Under a battery pack's circuit board, whose lower face is at z 5.2, a closing piece must keep soldered joints up to 1.2 mm deep off the bracket floor at z 1.5, on which the pack rests. The board runs from y 5.6 to 115.5 and is 70 mm wide, narrowing to 67 mm behind y 76.7, with its rear left corner cut away. Its rear right corner is open beyond x 31.1 and y 109.6, and a notch from x -0.3 to 11.3, open to the rear from y 106.5, clears the niche of a captive screw and the bracket's boss below it, which rises to z 6. Four 2.2 mm tapping screws pass up through the board at x ±24, y 24.85 and 62.25 into the pack's body, and their 1.8 mm high heads may not touch the floor. Two more, at x ±24, y 43.55, hold the board alone, and their heads hang 1.8 mm below it. The body's right-hand skirt, its inner face at x 33.7, has a 5 mm wide window at y 112.8, z 7 to 9.2, which can hold the rear end; 20,000 are needed a year, to UL 94 V-0.

This is a shallow tray that follows the board's outline, moulded in PC-ABS V0 in a plain two-plate tool.

The floor is 1.5 mm thick and leaves 2.2 mm under the board, so the deepest joints stay 1 mm clear, and the heads of the board's own two screws 0.4 mm. Solid pads of 7.4 mm diameter rise to the board at the four screws and clamp it against the body. The heads sit in recesses, on seats at z 3.6, which leaves them 0.3 mm above the underside.

The last screws are 53 mm ahead of the rear end, so a 4 mm wide hook there snaps into the skirt's window with a little over 0.4 mm of hold. The tray's rim stops short of this corner, so the thin floor can spring with the hook.

The model, in CadQuery:

```python
"""Base."""

import math
import cadquery as cq

WALL = 1.5
DRAFT = 1
PLAY = 0.3
ROOT_R = 0.4
LEAN = math.tan(math.radians(DRAFT))
CELL_PITCH = 18.7
CELL_Y = 15.5
CELL_YS = [CELL_Y + i * CELL_PITCH for i in range(4)]
VALLEYS = [y + CELL_PITCH / 2 for y in CELL_YS]
HALF_W = 35
COVER_Y = 89.5
DECK_X = -14.7
DECK_Y = 113.3
REAR_Y = 117
APRON_Y = 5.3
SKIRT_Y = 77
HOOK_Y, HOOK_W, HOOK_Z = 112.8, 4, 7
BOARD_Y = APRON_Y + PLAY
BOARD_Z = 5.2
SCREW_X = 24
SCREW_SEAT_Z = 3.6
SCREW_HOLE = 2.5
SCREWS = [(side * SCREW_X, y) for side in (-1, 1) for y in VALLEYS[::2]]
CAPTIVE = (5.5, 112.3)
NICHE_R = 4.1


def board_outline():
    """Flush with the case along the cells, inside its skirt further back, and notched for the screw's niche."""
    x, notch = HALF_W - WALL, NICHE_R + 1.7
    return [(-HALF_W, BOARD_Y), (HALF_W, BOARD_Y), (HALF_W, SKIRT_Y - PLAY), (x, SKIRT_Y - PLAY), (x, REAR_Y - WALL), (CAPTIVE[0] + notch, REAR_Y - WALL),
            (CAPTIVE[0] + notch, CAPTIVE[1] - notch), (CAPTIVE[0] - notch, CAPTIVE[1] - notch), (CAPTIVE[0] - notch, DECK_Y - WALL),
            (DECK_X + WALL, DECK_Y - WALL), (DECK_X + WALL, COVER_Y - WALL), (-x, COVER_Y - WALL), (-x, SKIRT_Y - PLAY), (-HALF_W, SKIRT_Y - PLAY)]


HOOK_CORNER = (HALF_W - WALL - 2.4, HOOK_Y - HOOK_W / 2 - 1.2)  # the board leaves this corner free


def base_room():
    floor = cq.Workplane("XY", origin=(0, 0, 2 * WALL))
    # the rim stops short, so that the floor springs with the hook
    corner = (
        cq.Workplane("XY", origin=(HOOK_CORNER[0] - 4, HOOK_CORNER[1] - 5, 2 * WALL))
        .rect(15, 15, centered=False)
        .extrude(BOARD_Z)
    )
    posts = floor.pushPoints(SCREWS).circle(3.7).extrude(BOARD_Z)
    return (
        cq.Workplane("XY", origin=(0, 0, 2 * WALL))
        .polyline(board_outline())
        .close()
        .offset2D(-1.2, "intersection")
        .extrude(BOARD_Z)
        .union(corner)
        .cut(posts)
        .faces("<Z")
        .edges()
        .fillet(ROOT_R)
    )


# A shallow tray that covers the board's underside
edge = HALF_W - WALL
base = (
    cq.Workplane("XY", origin=(0, 0, WALL))
    .polyline(board_outline())
    .close()
    .offset2D((WALL - BOARD_Z) * LEAN, "intersection")
    .workplane(offset=BOARD_Z - WALL)
    .polyline(board_outline())
    .close()
    .loft(ruled=True)
    .edges("not >Z")
    .fillet(ROOT_R)
    .cut(base_room())
)
seats = cq.Workplane("XY", origin=(0, 0, WALL)).pushPoints(SCREWS).circle(2.4).extrude(SCREW_SEAT_Z - WALL)
holes = cq.Workplane("XY", origin=(0, 0, WALL)).pushPoints(SCREWS).circle(SCREW_HOLE / 2).extrude(BOARD_Z)
base = base.cut(seats).cut(holes)

# Hook for the window in the cradle's skirt
hook = (
    cq.Workplane("XZ", origin=(0, HOOK_Y, 0))
    .polyline([(edge - 1.3, 2 * WALL), (edge - 0.1, 2 * WALL), (edge - 0.1, HOOK_Z + PLAY), (edge + 0.65, HOOK_Z + PLAY), (edge + 0.65, HOOK_Z + 0.8),
               (edge - 0.1, HOOK_Z + 2), (edge - 1.1, HOOK_Z + 2)])
    .close()
    .extrude(HOOK_W / 2, both=True)
)

result = base.union(hook)
```
